In ten joints of a walking robot, loose cable cores come out of a turning tube at the back of the drive and bend away to a socket on a fixed circuit board. Something must keep them off the tube's rim.

Measured from the board's outer face, on the shaft's axis:
- The tube has a 12 mm bore and ends 5.4 mm out. It turns through up to 230 degrees.
- A magnet ring 30 mm across turns with it, 1.3 to 2.3 mm out. Its 20 mm hub reaches 5.4 mm.
- The board stands still and has three holes for M2.5 on a 62 mm circle.
- One to five cores of 2.4 mm pass. Their bend, of 8 mm radius, must not move.
- The cores are already threaded and plugged when this part goes on.

500 a year, indoors.

The cores may twist inside the tube but must lie still beyond it, so the part stands on the board's own three screws.

A ring with a 9 mm bore sits on the axis. That is 1.5 mm inside the tube's bore all round, so the cores touch the ring and not the turning rim. It starts 6 mm above the board, 0.6 clear of the hub, and its outer end is rounded at 2.4 mm where the cores bend over it.

Three arms, 5 wide and 3 thick, run out at 7 mm height, above the magnet ring. They end in 6 mm posts that stand on the board, bored 2.9 for the screws.

A slit 3 mm wide lets each 2.4 mm core in from the side. It lies midway between two arms.

A cable tie holds the cores to the ring and keeps their bend still. A common one is 2.5 wide and about 1 thick. Round the whole ring it would have to pass under it, where the turning hub leaves only 0.6. So the ring has two slots right through its wall, side by side between two arms and away from the slit, each 1.5 wide, from 7 to 10 mm height, with 4 mm of wall between them. The tie goes in by one slot, round the cores and out by the other. Its strap holds them against the bore, 1.6 clear of the hub, and its head stays outside the ring.

PA12 printed in powder suits this: thin arms over open space, hardly any load, and no mould.

CAD program (CadQuery, mm):

```python
"""Cable guide."""

import cadquery as cq

BUSH_BORE = 9
GUIDE_RING = (19, 6, 11)
GUIDE_ARM = (5, 7, 10)
TIE_SLOTS = (4, 1.5, 30)  # the wall between them, the width of each, and the angle of their middle
BOARD_PCD = 62

CLEARANCE = {2.5: 2.9, 2.9: 3.4, 3: 3.4, 4: 4.5, 5: 5.5, 6: 6.6, 8: 9}


def make_cable_guide():
    """It stands still on the drive board's screws, and keeps the cores off the tube's turning rim. They enter by its slit and are tied to it through two slots, so their bend never moves."""
    (d, low, top), (wide, under, high), (wall, slot, middle) = GUIDE_RING, GUIDE_ARM, TIE_SLOTS

    ring = (
        cq.Workplane("XY", origin=(0, 0, low))
        .circle(d / 2)
        .circle(BUSH_BORE / 2)
        .extrude(top - low)
        .faces(">Z").edges().fillet(2.4)
        .faces("<Z").edges(cq.selectors.RadiusNthSelector(0)).fillet(1.5)
    )

    inner, outer = d / 2 - 2, BOARD_PCD / 2
    arms = (
        cq.Workplane("XY", origin=(0, 0, under))
        .polarArray((inner + outer) / 2, 90, 360, 3)
        .rect(outer - inner, wide)
        .extrude(high - under)
    )
    posts = cq.Workplane("XY").polarArray(outer, 90, 360, 3).circle(3).extrude(high)
    holes = cq.Workplane("XY").polarArray(outer, 90, 360, 3).circle(CLEARANCE[2.5] / 2).extrude(high)

    slit = cq.Workplane("XY").box(3, d, top, centered=(True, False, False)).translate((0, -d, 0))

    # the tie passes through the wall, clear of the turning hub
    v = (wall + slot) / 2
    slots = (
        cq.Workplane("XY", origin=(0, 0, under))
        .pushPoints([(d / 2, -v), (d / 2, v)])
        .rect(d, slot)
        .extrude(high - under)
        .rotate((0, 0, 0), (0, 0, 1), middle)
    )

    return ring.union(arms).union(posts).cut(holes).cut(slit).cut(slots)


result = make_cable_guide()
```
